Two battery cells, 18.6 mm in diameter and 67.5 mm long, lie between flat aluminium plates that are 20 mm apart, in a robot that shakes as it walks. Above and below each cell, this part has to fill the gap and stop the rattle without denting the cell's sleeve. Below, it must fit an opening 9.6 mm wide and 70.3 mm long in the cells' holder. With four in a robot, 200 are used a year.

A cell centred between the plates leaves (20 − 18.6) / 2 = 0.7 mm above and below. Foam 1 mm thick is squeezed there by 0.3 mm, about a third. That presses the cell lightly from both sides and takes up small differences in cell diameter.

The pad is 8 mm wide, which leaves 0.8 mm at each side of the holder's opening, and a round cell touches only the middle of it anyway. At 56 mm long it supports most of the cell but ends short of the poles. The corners are rounded by 2 mm, so they don't lift and peel.

It is laser-cut from self-adhesive sheet and stuck to the plate, so it stays put when the cells are changed. The same pad serves above and below.

The part in build123d (millimetres):

```python
"""Cell pad."""

from build123d import *

PAD = (8, 56, 1)  # foam under and over each cell, squeezed by a third


def foam_pad(width, length, thickness):
    with BuildPart(mode=Mode.PRIVATE) as pad:
        with BuildSketch():
            RectangleRounded(width, length, width / 4)
        extrude(amount=thickness)
    return pad.part


with BuildPart() as pad:
    add(foam_pad(*PAD))

result = pad.part
```
